A centrifuge stops itself when its motor sways too far. A plunger switch watches the edge of the motor's plate and needs a support on the steel deck below.

Datum: the deck's top, straight under the switch's axis, in the plane of the switch's shoulder. The plate lies toward +y.

- Switch: M12 × 1 bush, 16 mm long, axis level and 33 mm up; panel nut 16 mm across flats, 2.4 mm thick. The plunger's tip stands at y 22.2.
- Plate edge at y 23.3, underside 30 mm up.
- The deck is 4 mm thick, with two slots along y at x ±10, 4 mm wide and 10 mm long, centred at y 17. M3 screws come up from below, since the top is covered once the machine is built.
- The gap to the plate is set, to within 0.1 mm, by sliding the support.
- Nothing may stand higher than 50 mm.
- Plunger force 3 N. 200 a year.

The gap is set to a tenth, so the support must not give. An L of 3 mm DC01 steel, 34 mm wide, bends only about 0.003 mm at the switch's axis under 3 N. It is laser cut, folded once with a 3 mm inside radius and zinc plated.

The upright is 45 mm high, under the 50 mm limit. Its 12.5 mm hole, 33 mm up, passes the bush, and the nut clamps on the far face. The foot runs 25 mm toward the motor.

The screws can be reached only from below, so the foot itself has the two M3 threads, at x ±10 and y 17. Three millimetres of steel give six turns of thread. Loosened, the bracket slides 3.5 mm either way in the deck's slots, which is ample for setting the 1.1 mm gap.

CAD program (OpenSCAD, mm):

```openscad
// Imbalance bracket. The switch's bush goes through its upright from y = 0; its foot is screwed from under the deck, through slots.

$fn = 96;
eps = 0.01;

MOUNT_H = 30;
MOTOR_PLATE_T = 6;
PLUNGER_BUSH = [12, 16];
// its bracket
IMBALANCE_H = MOUNT_H + MOTOR_PLATE_T / 2;
IMBALANCE_T = 3;
IMBALANCE_FEET = [[-10, 17], [10, 17]];

// Points of the arc about c, from angle a to angle b.
function arc(c, r, a, b) =
    let (n = ceil($fn * abs(b - a) / 360))
    [for (i = [0 : n]) let (w = a + (b - a) * i / n) c + r * [cos(w), sin(w)]];

// Section of a bent sheet: an upright and a foot of thickness t, and the bend has the inside radius r.
module folded(height, depth, t, r) {
    centre = [r + t, r + t];
    polygon(concat(
        [[0, height]],
        arc(centre, r + t, 180, 270),
        [[depth, 0], [depth, t]],
        arc(centre, r, 270, 180),
        [[t, height]]
    ));
}

difference() {
    translate([-17, 0, 0])
        rotate([90, 0, 90])
            linear_extrude(34)
                folded(IMBALANCE_H + 12, 25, IMBALANCE_T, IMBALANCE_T);

    for (at = IMBALANCE_FEET)
        translate([at[0], at[1], -eps])
            cylinder(d = 3, h = IMBALANCE_T + 2 * eps);

    translate([0, -eps, IMBALANCE_H])
        rotate([-90, 0, 0])
            cylinder(d = PLUNGER_BUSH[0] + 0.5, h = IMBALANCE_T + 2 * eps);
}
```
